A suction plate hangs from a short piece of square tube that slides on an arm. Inside the tube, just above the arm, a bridge takes the thrust of the locking screw.

Requirements:
- Tube: 110 mm square inside, inner corners 5 mm radius.
- The screw is M12, on the tube's axis. It runs in a DIN 929 weld nut on top of the bridge, with a pilot for a 15 mm hole, and presses down on the arm.
- Upward thrust at the nut: about 2.1 kN from tightening by hand, plus 1.35 kN of hanging load.
- No lasting bend at that thrust.
- The tube's inside varies slightly from bar to bar.
- 600 pieces a year.

All the thrust, some 3.45 kN, arrives in the middle of a 110 mm span. With its edges welded to the tube, the bridge bends as a strip held at both ends: 3,450 × 109 / 8 = 47 N m. Across the nut's hole 94 mm of width remains. At 6 mm thick that gives 47,000 / (94 × 6² / 6) = 83 N/mm². At 4 mm it would be 188, too near the yield of S235.

A flat laser-cut plate is enough. It is 109.2 mm square, 0.8 mm under the tube's inside, so it still enters a tight bar. The hole is set 0.4 mm off the plate's middle: pushed against one wall for welding, the plate puts the screw on the tube's axis. Corners of 5 mm radius follow the tube, and the 15 mm hole centres the nut.

CAD program (CadQuery, mm):

```python
"""Carrier bridge."""

import cadquery as cq

WELD_GAP = 0.8  # for the stock's scatter; in the welding jig a piece lies against one side of its opening
WELD_NUT = {8: (14, 6.5, 10.5), 12: (19, 10, 15)}  # DIN 929: across flats, height, pilot hole
CARRIER_W = 120
CARRIER_WALL = 5
INSERT_W = CARRIER_W - 2 * CARRIER_WALL - WELD_GAP
INSERT_T = 6

result = (
    cq.Workplane("XY")
    .center(0, WELD_GAP / 2)
    .rect(INSERT_W, INSERT_W)
    .extrude(INSERT_T)
    .edges("|Z")
    .fillet(CARRIER_WALL)
    .cut(cq.Workplane("XY").circle(WELD_NUT[12][2] / 2).extrude(INSERT_T))
)
```
